Design the strut between a rover's suspension pivot and its front wheel assembly. The wheel's steering axis is the datum. A split plastic clamp grips the strut from 62 to 158 mm along its line; the clamp's bore is 30 mm, and two 11.5 mm pegs point inward at 104 mm, in the plane that holds the strut and the pivot's axis.

At the far end the strut is welded to an aluminium hub 50 mm across. The hub's axis crosses the strut's line at 344 mm, 11.7° off square. Two 6 mm cables with 14 × 8 mm plugs run through to the hub's 24 mm port. The wheel can load the datum end with 250 N up and 200 N sideways, twist the strut with 60 N m, and bend it with a further 17 N m. Two are needed a year.

A round tube suits bending from two directions, twist and cables inside, and it can be bought. The clamp sets 30 mm outside. With a 3 mm wall the 24 mm bore matches the hub's port and passes a plug of 16.1 mm diagonal.

At the hub the two pushes combine to 320 N on a 319 mm lever, or 102 N m, and the further 17 N m makes it 119. Over 1,565 mm³ that is 76 MPa, and with the twist about 83 MPa. Welding softens 6061 to roughly 100 MPa there, so I wouldn't go thinner.

The tube is sawn to 263 mm and its upper end coped to a 25 mm radius, tilted by the same 11.7°, so that it sits on the hub all round for the weld. One 12 mm hole goes through both walls for the pegs. It lies in the plane of the cope, which sets the wheel upright when the clamp closes.

CAD program (build123d, mm):

```python
"""Front rocker tube. Along x from the steering axis; its upper end is coped to the hub."""

from build123d import *

WHEEL_R = 103
CORNER_X = 385
FRONT_Y = -438
ROCKER_Y, ROCKER_Z = -108, 370
NOSE_L = 23
HUB_FACE = 34
FORK_TOP = 155
TOWER_Z = WHEEL_R + FORK_TOP + HUB_FACE - NOSE_L
KNUCKLE_Z = 33
TUBE_D, TUBE_WALL, TUBE_X, TUBE_END, PEG_AT, PEG_D = 30, 3, 315, 62, 104, 12
ROCKER_HUB_D = 50
HUB_COPE = 19
X = Vector(1, 0, 0)
TUBE_ROOT = Vector(TUBE_X, ROCKER_Y, ROCKER_Z)
FRONT_LEG = TUBE_ROOT - Vector(CORNER_X, FRONT_Y, TOWER_Z + KNUCKLE_Z)
SPLAY = FRONT_LEG.get_angle(X) - 90

with BuildPart() as tube:
    with BuildSketch(Plane.YZ.offset(TUBE_END)):
        Circle(TUBE_D / 2)
        Circle(TUBE_D / 2 - TUBE_WALL, mode=Mode.SUBTRACT)
    extrude(amount=FRONT_LEG.length - HUB_COPE - TUBE_END)
    with Locations(Pos(FRONT_LEG.length, 0, 0) * Rot(0, -SPLAY, 0)):
        Hole(ROCKER_HUB_D / 2)
    with Locations((PEG_AT, 0, 0)):
        Hole(PEG_D / 2)

result = tube.part
```
